- Roof of a mower's cutting deck. It carries the engine unit and hangs from the lift.
- Datum: blade axis and this part's top face; x forward.
- Below: 550 mm blade circle inside a ring wall, 285 inner radius, 4 thick. Outlet walls reach x −316, y ±164.
- Above: engine unit, 32 kg, on four M10 at x −125 and 100, y ±159.
- Lift: four upright lugs with 24 × 8 mm tabs, at x −187.4 and 182.6, y ±233.
- Reached from below: a 100 mm pulley and engine bolts on a 203 mm circle, both on the axis; a 70 mm pulley at x −221. The opening needs a screwed cover.
- Front: rubber flap, 514 wide, on four M6 at y ±70 and ±210, 28 below the top.
- Room: x −332 to 380, y ±302, but only y ±287 where x is beyond ±150. The body's side plates are at y ±311, but doublers, the track wheels' axle bolt heads and the track tensioners' lugs stand inside them.
- Wet grass, stones. 500 a year.

Everything on the deck is located by this plate, so I let the laser place all of its interfaces except the cover's nut holes, which are drilled. It is 4 mm S235, with only the front lip folded.

Over the blade the outline is a 289 mm radius, flush with the ring wall's outside, which leaves 22 mm to the body's side plates and 13 mm to the axle bolt heads that the deck passes as it sinks. Ahead and behind it squares off to 524 mm wide, at the front for the flap. At the rear a tongue runs 6 mm past the outlet walls as a land for their weld.

The hatch is a tapered slot with radii of 116 and 38 mm. The larger end clears the heads of the engine bolts, and both pulleys pass through. Six holes of 8.7 mm round it take clinch nuts for the cover. Slots of 24.25 × 8.25 mm locate the lift lugs for welding, so the pins need no measuring. The 40 mm lip carries the flap and stiffens the front edge.

The model, in CadQuery:

```python
"""Deck plate. Round over the blade, square toward the flap and over the outlet; its origin is on the top, on the blade's axis."""

from math import acos, cos, degrees, radians, sin
import cadquery as cq

SIDES = -1, 1
PLATE = 4
THICK = 8
CLEAR = {4: 4.5, 5: 5.5, 6: 6.6, 8: 9, 10: 11, 16: 17.5}  # clearance holes by thread
FRONT_PIVOT, CRANK_BASE = (326, 325), 370
REAR_PIVOT = (FRONT_PIVOT[0] - CRANK_BASE, FRONT_PIVOT[1])
ARM, ARM_ANGLE = 150, 197
CRANK_Y = 244
CUT_D = 550
DECK_TOP = 175
DECK_X = (-240, 374)
DECK_HALF = 262
DECK_LIP = 40
SHROUD_R = CUT_D / 2 + 10
DEFLECTOR_X, DEFLECTOR_HALF, WELD_LAND = -316, 164, 6
DECK_LUG_Y, LUG_TENON = CRANK_Y - THICK - 3, 24
FLAP_BOLTS = (-210, -70, 70, 210)
FLAP_BOLT_Z = 147
MOUNT_HALF = 138
MOUNT_BOLTS = [(x, s * (MOUNT_HALF + 21)) for x in (-125, 100) for s in SIDES]
GENERATOR_X = -221
HATCH, HATCH_LAP = [(0, 0, 116), (GENERATOR_X, 0, 38)], 24  # under both pulleys and the engine's bolts


def polar(r, angle, about=(0, 0)):
    return about[0] + r * cos(radians(angle)), about[1] + r * sin(radians(angle))


DECK_PIN = polar(ARM, ARM_ANGLE)
PIVOTS = (REAR_PIVOT, FRONT_PIVOT)
DECK_PINS = [(x + DECK_PIN[0], y + DECK_PIN[1]) for x, y in PIVOTS]
HATCH_BOLTS = [polar(r + HATCH_LAP / 2, s * a, (x, y)) for (x, y, r), angles in zip(HATCH, ((45, 110), (110,))) for a in angles for s in SIDES]

CLINCH_HOLE = 8.7

lip, tail, half = DECK_X[1] - 2 * PLATE, DEFLECTOR_X - WELD_LAND, DEFLECTOR_HALF + WELD_LAND

deck = (
    cq.Workplane("XY", origin=(DECK_X[0], 0, -PLATE))
    .box(lip - DECK_X[0], 2 * DECK_HALF, PLATE, centered=(False, True, False))
    .edges("|Z and <X")
    .fillet(20)
)
outlet = (
    cq.Workplane("XY", origin=(tail, 0, -PLATE))
    .box(-tail, 2 * half, PLATE, centered=(False, True, False))
    .edges("|Z and <X")
    .fillet(12)
)

# The hatch is a band drawn round two circles
big, small = HATCH[0][2], HATCH[1][2]
lean = degrees(acos((big - small) / -GENERATOR_X))
hatch = (
    cq.Workplane("XY")
    .moveTo(*polar(big, 180 + lean))
    .threePointArc((big, 0), polar(big, 180 - lean))
    .lineTo(*polar(small, 180 - lean, (GENERATOR_X, 0)))
    .threePointArc((GENERATOR_X - small, 0), polar(small, 180 + lean, (GENERATOR_X, 0)))
    .close()
    .extrude(-PLATE)
)

# The front lip, bent down on an inside radius of PLATE
front = (
    cq.Workplane("XZ")
    .moveTo(DECK_X[1], -DECK_LIP)
    .lineTo(DECK_X[1], -2 * PLATE)
    .tangentArcPoint((-2 * PLATE, 2 * PLATE))
    .lineTo(lip - 10, 0)
    .lineTo(lip - 10, -PLATE)
    .lineTo(lip, -PLATE)
    .tangentArcPoint((PLATE, -PLATE))
    .lineTo(DECK_X[1] - PLATE, -DECK_LIP)
    .close()
    .extrude(DECK_HALF, both=True)
)
flap_holes = (
    cq.Workplane("YZ", origin=(DECK_X[1], 0, 0))
    .pushPoints([(y, FLAP_BOLT_Z - DECK_TOP) for y in FLAP_BOLTS])
    .circle(CLEAR[6] / 2)
    .extrude(-PLATE)
)

result = (
    cq.Workplane("XY")
    .circle(SHROUD_R + PLATE)
    .extrude(-PLATE)
    .union(deck)
    .union(outlet)
    .cut(hatch)
    .pushPoints(HATCH_BOLTS)
    .circle(CLINCH_HOLE / 2)
    .cutThruAll()
    .pushPoints(MOUNT_BOLTS)
    .circle(CLEAR[10] / 2)
    .cutThruAll()
    .pushPoints([(x, s * DECK_LUG_Y) for x, _ in DECK_PINS for s in SIDES])
    .rect(LUG_TENON + 0.25, THICK + 0.25)
    .cutThruAll()
    .union(front)
    .cut(flap_holes)
)
```
